This body spins eight filled tubes at 80,000 rpm in vacuum and is autoclaved at 121 °C; 300 are needed a year. With heights from its underside, the 16.1 mm round-ended tubes lean inward at 26° from lower end centres 27 mm up at 53.8 mm radius, the liquid in each pulling outward with 31 kN, and a 16.6 mm plug on each, 42 to 54 mm along the tube from that centre, pushes sideways with 6 kN. The hub enters from below with a 60° cone, 20 mm at its base, a 13.9 mm ball head centred at 14 mm and cut off flat at 14.7 mm, and two 3 mm catches flying out at 7.06 mm; the lid lands at 81.5 mm, its M10×1.25 stud reaching 13.5 mm lower, and seals in bores of 13 mm at 79.7 mm and 72 mm at 85.2 mm; six 4×2 mm magnets face down on a 56 mm circle.

Every gram at 60 mm radius pulls with 4.2 kN, so the metal must be strong for its mass, and the 31 kN from each tube's liquid asks for strength outright: titanium grade 5, which yields near 830 MPa at 4.43 g/cm³. A plain cone is forged and annealed, then turned, milled and bored on five axes.

The outside runs parallel to the tubes and leaves 3.9 mm of metal outside each 16.3 mm bore. A 16.8 mm counterbore, 14.5 mm deep, takes the plug's whole straight side. Eight flutes remove idle metal between the bores.

The holes for hub and stud are both blind, because a small through hole about doubles the stress at the centre. The socket copies the hub's cone, guides its ball in a 14 mm bore, and has a groove whose lower 45° flank lets the catches pull the body down.

The magnet pockets are 4.2 mm wide, so silicone can take up the foot's stretch, and a staked lip keeps the magnets in.

The model, in FreeCAD:

```python
"""Rotor."""

import FreeCAD as App
import Part
from FreeCAD import Vector
from math import cos, radians, sin, tan

HEIGHT, RIM_D, LOBE_D = 88, 84, 135
LOBE_FILLET, NECK_FILLET, BREAK = 14, 12, 0.5
FOOT_D, FOOT_H, BASE_Z = 72, 6, 9
WAIST_D, WAIST_FILLET = 66, 2  # its upper corner is rounded against cracks at speed
SEAL_D, LIP_H = 72, 4.5
TRAP_D, TRAP_FILLET = 77, 0.8  # liquid trap under the lip
POST_D, POST_BORE, POST_Z, POST_FILLET = 20, 13, 81.5, 5
LEAD_IN, LEAD_ANGLE = 0.8, 30  # opens wider than each O-ring
MAGNETS, MAGNET_CIRCLE, MAGNET_D, MAGNET_H, BED = 6, 56, 4, 2, 0.1
STAKE_H, STAKE_BORE, PUNCH_D, PUNCH_H = 0.4, 3.6, 5.4, 0.3  # the lip, and the ring punch's mark
THREAD_D = 10
THREAD_TOP = 76.8
THREAD_END = 69
RUNOUT_D, RUNOUT_Z, RUNOUT_FILLET = 11, 66.8, 1
FLOOR_D, FLOOR_Z, FLOOR_FILLET = 6.5, 66, 6
SEAT_D, SEAT_ANGLE, PILOT_D = 20, 30, 14  # the cone centres and drives the rotor, the bore over it squares it
CATCH_W, CATCH_DEPTH = 3.2, 1  # by its lower 45 degree flank the hub's catches draw the rotor down
ROOF_D, ROOF_Z, ROOF_FILLET, EAVES_Z, EAVES_FILLET = 7, 16.5, 13, 15.4, 1.3
PLACES, TUBE_ANGLE, R_MAX = 8, 26, 61.9
CAVITY_D, CAVITY_DEPTH, BALL_Z = 16.3, 62, 27
MOUTH_D, MOUTH_DEPTH, SINK_D = 16.8, 14.5, 17.4
TROUGH_D, TROUGH_R, TROUGH_LEAN, FLUTE_TOP = 25, 52, 5, 72
FLANK_R, FLANK_GAP, FLANK_OUT, FLANK_ANGLE, FLANK_LEAN = 58, 16, 25, 40, 8
CREASE, BLEND = 2, 1  # radii between trough and flank, and all round a flute
COS, TAN = cos(radians(TUBE_ANGLE)), tan(radians(TUBE_ANGLE))
BALL_R, BORE_L = R_MAX - CAVITY_D / 2, CAVITY_DEPTH - CAVITY_D / 2
CORNER_R = LOBE_D / 2 - LOBE_FILLET + LOBE_FILLET / tan(radians(45 - TUBE_ANGLE / 2))
NECK_Z, LIP_Z = BASE_Z + (CORNER_R - RIM_D / 2) / TAN, HEIGHT - LIP_H
LEAD = LEAD_IN * tan(radians(LEAD_ANGLE))
SEAT_H = (SEAT_D - PILOT_D) / 2 / tan(radians(SEAT_ANGLE))
CATCH_Z = SEAT_H + BREAK
POCKET_D, POCKET_H = MAGNET_D + 2 * BED, STAKE_H + MAGNET_H + BED
FLANK_WIDE = FLANK_GAP + 2 * FLANK_OUT / tan(radians(FLANK_ANGLE))
FLANK = [(0, -FLANK_GAP / 2), (FLANK_OUT, -FLANK_WIDE / 2), (FLANK_OUT, FLANK_WIDE / 2), (0, FLANK_GAP / 2)]
ORIGIN, Y_AXIS, Z_AXIS = Vector(0, 0, 0), Vector(0, 1, 0), Vector(0, 0, 1)


def bowl_z(r):
    """Height of the bowl, a cone square to the cavities."""
    return BALL_Z + BORE_L / COS + (r - BALL_R) * TAN


def around(shape, count, start=0):
    return [shape.rotated(ORIGIN, Z_AXIS, start + k * 360 / count) for k in range(count)]


def turn(*corners):
    """Solid of revolution from corners (radius, height) or (radius, height, fillet); the first one is sharp."""
    points = [Vector(corner[0], 0, corner[1]) for corner in corners]
    edges, start = [], points[0]
    for before, point, after, corner in zip(points, points[1:], points[2:] + points[:1], corners[1:]):
        if len(corner) == 3:
            radius = corner[2]
            a, b = (before - point).normalize(), (after - point).normalize()
            half = a.getAngle(b) / 2
            first, last = point + a * (radius / tan(half)), point + b * (radius / tan(half))
            middle = point + (a + b).normalize() * (radius / sin(half) - radius)
            edges.append(Part.LineSegment(start, first).toShape())
            edges.append(Part.Arc(first, middle, last).toShape())
            start = last
        else:
            edges.append(Part.LineSegment(start, point).toShape())
            start = point
    edges.append(Part.LineSegment(start, points[0]).toShape())
    return Part.Face(Part.Wire(edges)).revolve(ORIGIN, Z_AXIS, 360)


def make_body():
    groove_r = PILOT_D / 2 + CATCH_DEPTH
    return turn(
        (0, ROOF_Z),
        (ROOF_D / 2, ROOF_Z, ROOF_FILLET),
        (PILOT_D / 2, EAVES_Z, EAVES_FILLET),
        (PILOT_D / 2, CATCH_Z + CATCH_W),
        (groove_r, CATCH_Z + CATCH_W - CATCH_DEPTH, BREAK),
        (groove_r, CATCH_Z + CATCH_DEPTH, BREAK),
        (PILOT_D / 2, CATCH_Z),
        (PILOT_D / 2, SEAT_H),
        (SEAT_D / 2, 0),
        (FOOT_D / 2 - BREAK, 0),
        (FOOT_D / 2, BREAK),
        (FOOT_D / 2, FOOT_H),
        (WAIST_D / 2, FOOT_H),
        (WAIST_D / 2, BASE_Z, WAIST_FILLET),
        (CORNER_R, BASE_Z, LOBE_FILLET),
        (RIM_D / 2, NECK_Z, NECK_FILLET),
        (RIM_D / 2, HEIGHT - BREAK),
        (RIM_D / 2 - BREAK, HEIGHT),
        (SEAL_D / 2 + LEAD, HEIGHT),
        (SEAL_D / 2, HEIGHT - LEAD_IN),
        (SEAL_D / 2, LIP_Z),
        (TRAP_D / 2, LIP_Z, TRAP_FILLET),
        (TRAP_D / 2, bowl_z(TRAP_D / 2), TRAP_FILLET),
        (POST_D / 2, bowl_z(POST_D / 2), POST_FILLET),
        (POST_D / 2, POST_Z - BREAK),
        (POST_D / 2 - BREAK, POST_Z),
        (POST_BORE / 2 + LEAD, POST_Z),
        (POST_BORE / 2, POST_Z - LEAD_IN),
        (POST_BORE / 2, THREAD_TOP),
        (THREAD_D / 2, THREAD_TOP - BREAK),
        (THREAD_D / 2, THREAD_END),
        (RUNOUT_D / 2, THREAD_END - BREAK, RUNOUT_FILLET),
        (RUNOUT_D / 2, RUNOUT_Z, RUNOUT_FILLET),
        (FLOOR_D / 2, FLOOR_Z, FLOOR_FILLET),
        (0, FLOOR_Z),
    )


def make_cavity():
    """The room of one tube, from the centre of its round bottom up; its mouth is countersunk, so as not to score it."""
    r, mouth, sink, step, top = CAVITY_D / 2, MOUTH_D / 2, SINK_D / 2, BORE_L - MOUTH_DEPTH, BORE_L + 1
    points = [(r, 0), (r, step), (mouth, step), (mouth, BORE_L + mouth - sink), (sink + 1, top), (0, top), (0, -r)]
    walls = Part.makePolygon([Vector(x, 0, z) for x, z in points])
    slant = r * sin(radians(45))
    bottom = Part.Arc(Vector(0, 0, -r), Vector(slant, 0, -slant), Vector(r, 0, 0)).toShape()
    return Part.Face(Part.Wire(walls.Edges + [bottom])).revolve(ORIGIN, Z_AXIS, 360)


def make_flute():
    trough = Part.makeCylinder(TROUGH_D / 2, 2 * HEIGHT, Vector(TROUGH_D / 2, 0, -HEIGHT))
    trough = trough.rotated(ORIGIN, Y_AXIS, -TROUGH_LEAN).translated(Vector(TROUGH_R, 0, BASE_Z))
    outline = Part.makePolygon([Vector(x, y, -HEIGHT) for x, y in FLANK + FLANK[:1]])
    flank = Part.Face(outline).extrude(Vector(0, 0, 2 * HEIGHT))
    flank = flank.rotated(ORIGIN, Y_AXIS, -FLANK_LEAN).translated(Vector(FLANK_R, 0, BASE_Z))

    # the flute ends in a slope just clear of the rotor's cone, FLUTE_TOP high at the bottom of the trough
    top_r = TROUGH_R - (FLUTE_TOP - BASE_Z) * tan(radians(TROUGH_LEAN))
    side = [(0, 0), (top_r + FLUTE_TOP * TAN, 0), (0, FLUTE_TOP + top_r / TAN), (0, 0)]
    room = Part.Face(Part.makePolygon([Vector(x, -LOBE_D / 2, z) for x, z in side])).extrude(Vector(0, LOBE_D, 0))

    flute = trough.fuse(flank).common(room)
    ellipses = [e for e in flute.Edges if isinstance(e.Curve, Part.Ellipse)]
    return flute.makeFillet(CREASE, sorted(ellipses, key=lambda e: e.Length)[-2:])


def make_pocket(staked):
    if not staked:
        return Part.makeCylinder(POCKET_D / 2, POCKET_H)
    pocket = turn((0, 0), (STAKE_BORE / 2, 0), (STAKE_BORE / 2, STAKE_H),
                  (POCKET_D / 2, STAKE_H), (POCKET_D / 2, POCKET_H), (0, POCKET_H))
    r = PUNCH_D / 2
    punch = turn((r + PUNCH_H, 0), (r, PUNCH_H), (r - PUNCH_H, 0), (r, -PUNCH_H))
    return Part.makeCompound([pocket, punch])


staked = True

body, cavity, flute, pocket = make_body(), make_cavity(), make_flute(), make_pocket(staked)
rotor = body.cut(around(flute, PLACES)).Solids[0]

# the rims of the flutes: the curves, other than turned circles, that lie on the skin of the body
skin = body.Shells[0]
rims = []
for edge in rotor.Edges:
    if not isinstance(edge.Curve, (Part.Line, Part.Circle)):
        middle = edge.valueAt((edge.FirstParameter + edge.LastParameter) / 2)
        if skin.distToShape(Part.Vertex(middle))[0] < 0.01:
            rims.append(edge)
rotor = rotor.makeFillet(BLEND, rims)

cavity = cavity.rotated(ORIGIN, Y_AXIS, -TUBE_ANGLE).translated(Vector(BALL_R, 0, BALL_Z))
rotor = rotor.cut(around(cavity, PLACES, 180 / PLACES))
pocket = pocket.translated(Vector(MAGNET_CIRCLE / 2, 0, 0))
rotor = rotor.cut(around(pocket, MAGNETS))

result = rotor
Part.show(result)
```
